This is the front half of a 76 × 130 mm breaker case, closing three live poles on 25 mm centres. With y from the load end and z from the panel, it meets the rear half at z 45 (z 54 below y 28), held by 2.9 screws at x ±12.5, y 16.5 and 113.5. It must keep the poles down; their roofs lie at z 57.5 between y 94 and 104. Arc gas rises from each pole at y 104 to 110.5 and may leave only at the line end, clear of the terminals. At y 120.3 the installer turns an M6 × 16 cap screw that stands on a pad at z 26; at y 9.7 an M10 set screw, 20 long. Neither may fall out. A lever 24 wide swings through the front between y 52 and 96. A second cover rests at z 67, and a label window ends flush at z 80, y 27 to 41. Make 100,000 yearly, with one mould slide at most.

Hot gas runs along its walls, so it is compression moulded in glass polyester. The slide goes to the line end, where it forms two ducts per pole. They pass in front of the terminal screw's room, one on each side of its access hole, and their walls keep gas off both.

Ledges at z 57.6 hold the poles down with 0.1 of play. The M6 screw stands in a room 12 across that reaches z 49.8. The access hole above is 8.2, enough for the key but too small for the 10 mm head. A hole of the same size keeps the M10 screw in, and that screw can rise to z 56.5.

The lever's opening is 24.7 wide where it starts at z 50, so its walls guide the lever. Two pockets 14 deep beside it take accessories from the front. The block round the window rises to z 80, and the second cover has its seat beyond it at 67.

The model, in CadQuery:

```python
"""Main cover."""

import math

import cadquery as cq

DRAFT, PLAY = 0.6, 0.1
WIDTH, LENGTH, PITCH = 76, 130, 25
POLES, WALLS, SIDES = (-PITCH, 0, PITCH), (-PITCH / 2, PITCH / 2), (-1, 1)
SEAM = 45
STEP_Y = 28
STEP_Z = 54
CEILING = 64.5
END_FACE = 66
DECK = 67
BROW = 80
END_Y = 15
BLOCK_Y = 25
NOSE_Y = 42.5
TERMINAL_Y = 9.7
PAD_Z = 26
ACCESS_D = 8.2
POCKET_Y = 17
BOLT_ROOM = 49.8
SHROUD_HOLE = cq.Vector(35, 11.3)
VENT_Z = (51, 61)
GROOVE_Y, GROOVE_D, GROOVE_MOUTH = 2.8, 3.8, 2
MOUNT_D, MOUNT_SEAT, SCREW_SEAT, SCREW_HOLE, SCREW_WELL, PILOT = 4.5, 59.5, 57, 3.2, 6.2, 2.6
MOUNTS = [(x, y) for y in (TERMINAL_Y, LENGTH - TERMINAL_Y) for x in WALLS]  # M4 panel screws
LOAD_SCREWS, LINE_SCREWS = ([(x, y) for x in WALLS] for y in (16.5, LENGTH - 16.5))
NOSE_SCREWS = [(s * 33, 47.4) for s in SIDES]
BROW_SCREWS = [(s * PITCH, 99) for s in SIDES]
TAB_Z = 57.5
TAB_Y = 75.3
TAB_W = 29
BAY_X, BAY_Y, BAY_FLOOR, SIDE_RECESSES = 25.5, (56.5, 86.5), 53, (53.3, 97.7)
INDEX_Y = 74.8
PANE_W, PANE_EAR_W, PANE_Y, PANE_EAR_Y, PANE_T = 67.6, 72.6, (27, 41.1), 37, 2
PANE_KEYS, CLIP_Y, CLIP_Z, SEAL = (-20, 0, 20), (37.2, 40.2), 72, (32.4, 31)
BUTTON_Y = 46.4
BUTTON_STROKE = 3.4
BUTTON_FLANGE = 80.5
BUTTON_SPRINGS, GUIDE_D, GUIDE_END = [(s * 13.2, BUTTON_Y) for s in SIDES], 2.6, 71
CLAW_X = 18
CLAW_W = 3
POLE_W = 21
POLE_Y = (38.7, 110.5)
POLE_TOP = 57.5
OUTLET = cq.Vector(104, 50.5)
HEATER_W = 12
RETURN_SPRING_L = 7
LUG_W = 16
LUG_L = 14
LUG_Z = (20.5, 47)
LUG_SCREW = 10
SLEEVE_TOP = 56.5
STEEL_T = 1.5
BUTTON_ENDS = [cq.Vector(BUTTON_Y, BUTTON_FLANGE - z) for z in (RETURN_SPRING_L, 0)]


def pad(width, ys, zs, xs=(0,), r=0, taper=DRAFT):
    """Drafted pads or pockets, one at each x, that narrow from the first height to the second."""
    plan = (
        cq.Workplane("XY", origin=(0, 0, zs[0]))
        .pushPoints([(x, (ys[0] + ys[1]) / 2) for x in xs])
        .rect(width - 2 * r, ys[1] - ys[0] - 2 * r)
    )
    if r:
        plan = plan.offset2D(r)
    return plan.extrude(zs[1] - zs[0], taper=taper)


def posts(d, places, zs, taper=DRAFT):
    """Drafted bosses or holes that narrow from the first height to the second."""
    rise = zs[1] - zs[0]
    end_r = d / 2 - abs(rise) * math.tan(math.radians(taper))
    post = cq.Solid.makeCone(d / 2, end_r, abs(rise), cq.Vector(0, 0, 0), cq.Vector(0, 0, rise))
    return (
        cq.Workplane("XY", origin=(0, 0, zs[0]))
        .pushPoints(places)
        .eachpoint(lambda loc: post.moved(loc), True)
    )


def about(middle, length):
    return middle - length / 2, middle + length / 2


def far(ys):
    """The same span at the line end."""
    return LENGTH - ys[1], LENGTH - ys[0]


def barrier_grooves(zs):
    """Keyhole grooves for phase barriers, which open out away from the seam."""
    xs = [n * PITCH / 2 for n in (-3, -1, 1, 3)]
    spread = (zs[1] - zs[0]) * math.tan(math.radians(DRAFT))
    mouth, ys = GROOVE_MOUTH + 2 * spread, (-1 - spread, GROOVE_Y + spread)
    return (
        pad(mouth, ys, zs[::-1], xs)
        .union(pad(mouth, far(ys), zs[::-1], xs))
        .union(posts(GROOVE_D, [(x, y) for x in xs for y in (GROOVE_Y, LENGTH - GROOVE_Y)], zs, -DRAFT))
    )


def cover_rooms():
    return (
        pad(POLE_W - 0.6, (21.5, 50), (SEAM, CEILING), POLES)  # trip units
        .union(pad(POLE_W, (27.2, 40.6), (SEAM, CLIP_Z), POLES))
        .union(pad(POLE_W, (27.2, 53), (SEAM, BROW - 3.3)))
        .union(pad(2 * PITCH, (34, 43), (SEAM, 56)))  # trip bar
        .union(pad(2 * PITCH + POLE_W + 0.6, (40, 92), (SEAM, 50)))
        .union(pad(POLE_W + 0.6, (88, OUTLET.x + 0.3), (SEAM, POLE_TOP + PLAY), POLES))  # holds the pole housings down
        .union(pad(POLE_W + 0.6, (100, POLE_Y[1] + 0.3), (SEAM, OUTLET.y + PLAY), POLES))
        .union(pad(POLE_W - 2.6, (OUTLET.x - PLAY, POLE_Y[1] + 0.3), (SEAM, VENT_Z[1]), POLES))  # gas rooms over the outlets
        .union(pad(POLE_W - 2, (93, 102), (SEAM, CEILING), POLES))
        .union(pad(2 * PITCH, (91, 102.7), (SEAM, 56)))  # tie pin
        .union(pad(POLE_W + 5.2, (32, 53), (SEAM, CEILING)))  # side plates and their rivets
        .union(pad(POLE_W + 5.2, (86, 102.7), (SEAM, DECK)))
        .union(pad(POLE_W + 2 * STEEL_T + 0.8, (96, OUTLET.x + 0.3), (SEAM, POLE_TOP + PLAY)))
        .union(pad(POLE_W + 2 * STEEL_T + 0.8, (52, 96), (SEAM, DECK)))  # its walls guide the lever
        .union(pad(35, about(INDEX_Y, 5), (SEAM, 60)))  # through these, accessories reach the lever and the trip bar
        .union(pad(4, (48, BAY_Y[0] + 1.5), (SEAM, 58), [s * 19.5 for s in SIDES]))
        .union(posts(LUG_SCREW + 1.2, [(x, TERMINAL_Y) for x in POLES], (SEAM, SLEEVE_TOP)))
        .union(posts(12, [(x, LENGTH - TERMINAL_Y) for x in POLES], (SEAM, BOLT_ROOM)))  # an ISO 4762 M6 x 16 stands up under these
        .union(posts(MOUNT_D + PLAY, MOUNTS, (SEAM, MOUNT_SEAT)))
        .union(pad(19.5, far((-2, 0.8)), (SEAM, SEAM + 2), POLES))
    )


def end_vents():
    low, high = VENT_Z[0] + 0.2, VENT_Z[1] - 0.2
    vents = pad(8.6, far((-1, 2.2)), VENT_Z, [x + s * 5 for x in POLES for s in SIDES], taper=0)
    # ducts lead the gas past the terminals: a straight part, and a wider foot with a sloping flank
    end = cq.Workplane("XZ", origin=(0, LENGTH, 0))
    straight = end.pushPoints([(x + s * 6.5, (low + high) / 2) for x in POLES for s in SIDES]).rect(2.6, high - low)
    vents = vents.union(straight.extrude(LENGTH - POLE_Y[1], taper=DRAFT))
    slope_x = 9.1 - (high - 55) * (9.1 - 7.8) / (58.5 - 55)
    foot = cq.Workplane("XZ", origin=(0, LENGTH, 0))
    for pole in POLES:
        for s in SIDES:
            corners = ((5.2, low), (9.1, low), (9.1, 55), (slope_x, high), (5.2, high))
            foot = foot.polyline([(pole + s * x, z) for x, z in corners][::s]).close()
    return vents.union(foot.extrude(LENGTH - POLE_Y[1], taper=DRAFT))


def tab_outline(grow):
    (y0, y1), z = about(TAB_Y, TAB_W + 2 * grow), TAB_Z - grow
    corners = [(y0, DECK), (y0 + 4, z), (y1 - 4, z), (y1, DECK), (y0, DECK)]
    return cq.Sketch().polygon(corners).vertices("<Y").fillet(2)


cover = (
    pad(WIDTH, (0, LENGTH), (SEAM, BROW))
    .cut(pad(2 * WIDTH, (NOSE_Y - 0.2, 2 * LENGTH), (BROW, DECK)))
    .cut(pad(2 * WIDTH, (-1, BLOCK_Y), (BROW, DECK)))
)
cover = cover.faces(">Z").edges("<Y").chamfer(0.6)
for ys in ((-1, END_Y), far((-1, END_Y))):
    cover = cover.cut(pad(2 * WIDTH, ys, (DECK, END_FACE)))
cover = (
    cover.cut(barrier_grooves((SEAM, DECK)))
    .cut(pad(2 * WIDTH, (-1, STEP_Y + 2 * PLAY), (SEAM, STEP_Z)))
    .union(pad(LUG_W + 0.4, about(TERMINAL_Y, LUG_L + 0.4), (STEP_Z, LUG_Z[1] + 0.5), POLES))  # sleeves round the lug screws
    .cut(cover_rooms())
    .cut(end_vents())
)
for places, depth in ((NOSE_SCREWS, 9), (BROW_SCREWS, 7.5)):
    cover = cover.union(posts(7, places, (DECK, DECK - depth - 1.8)))
    cover = cover.cut(posts(PILOT, places, (DECK, DECK - depth)))
cover = (
    cover.union(pad(HEATER_W + 0.5, (POCKET_Y + 0.1, 19.2), (STEP_Z, PAD_Z + PLAY), POLES))  # tongues shut off the trip units
    .union(pad(HEATER_W, about(POCKET_Y, 1), (STEP_Z, LUG_Z[1] + 0.5), POLES))  # webs from tongue to sleeve
)

# terminal ends
access = [(x, y) for x in POLES for y in (TERMINAL_Y, LENGTH - TERMINAL_Y)]
shroud_holes = [(s * SHROUD_HOLE.x, y) for s in SIDES for y in (SHROUD_HOLE.y, LENGTH - SHROUD_HOLE.y)]
cover = (
    cover.cut(posts(ACCESS_D, access, (END_FACE, SEAM)))
    .cut(posts(ACCESS_D + 1.3, access, (END_FACE, END_FACE - 1), 50))
    .cut(posts(PILOT, shroud_holes, (END_FACE, END_FACE - 7)))
    .cut(posts(7.2, MOUNTS, (DECK, MOUNT_SEAT)))
    .cut(posts(SCREW_WELL, LOAD_SCREWS + LINE_SCREWS, (DECK, SCREW_SEAT)))
)
for ys in ((TERMINAL_Y, POCKET_Y), far((TERMINAL_Y, POCKET_Y))):
    cover = cover.cut(pad(4, ys, (DECK, MOUNT_SEAT), WALLS))
cover = cover.cut(posts(SCREW_HOLE, LOAD_SCREWS + LINE_SCREWS, (SEAM, SCREW_SEAT), -DRAFT))

# accessory pockets with their wire outlets, and the side recesses
cover = cover.cut(pad(19.5, BAY_Y, (DECK, BAY_FLOOR), [s * BAY_X for s in SIDES], r=1))
for s in SIDES:
    side = cq.Workplane("YZ", origin=(s * WIDTH / 2, 0, 0))
    cover = cover.cut(side.placeSketch(tab_outline(PLAY)).extrude(4, both=True))
cover = cover.cut(pad(8, about(TAB_Y, 17), (DECK, BAY_FLOOR), [s * WIDTH / 2 for s in SIDES]))
for y in SIDE_RECESSES:
    cover = cover.cut(pad(3.2, about(y, 3), (DECK, TAB_Z + 1), [s * WIDTH / 2 for s in SIDES]))
cover = (
    cover.union(posts(5, BUTTON_SPRINGS, (DECK, BUTTON_ENDS[0].y)))  # they guide and stop the button
    .cut(posts(GUIDE_D + PLAY, BUTTON_SPRINGS, (BUTTON_ENDS[0].y, GUIDE_END - BUTTON_STROKE)))
    .cut(pad(2.2, about(BUTTON_Y, CLAW_W + 0.5), (DECK, CEILING), [s * (CLAW_X - 0.7) for s in SIDES]))
)

# seat of the window, with its keys and sealing post
for width, top in ((PANE_W, PANE_Y[1]), (PANE_EAR_W, PANE_EAR_Y)):
    cover = cover.cut(pad(width + 2 * PLAY, (PANE_Y[0] - PLAY, top + PLAY), (BROW, BROW - PANE_T), taper=0))
for y in PANE_Y:
    cover = cover.union(pad(4.8, about(y, 1.8), (BROW - PANE_T, BROW), PANE_KEYS))
cover = (
    cover.union(pad(4, about(SEAL[1], 2.4), (BROW - PANE_T, BROW + 1), SEAL[:1], r=0.6))
    .cut(pad(1.8, (BLOCK_Y - 1, PANE_Y[0]), (BROW, BROW - PANE_T), SEAL[:1]))
    .cut(pad(8, (BLOCK_Y - 1, PANE_Y[0] - 0.9), (BROW, BROW - 1)))
    .cut(pad(2, (CLIP_Y[0] - 0.2, CLIP_Y[1] + 0.2), (BROW, CLIP_Z), [s * (PANE_W / 2 - 0.75) for s in SIDES]))
)

result = cover
```
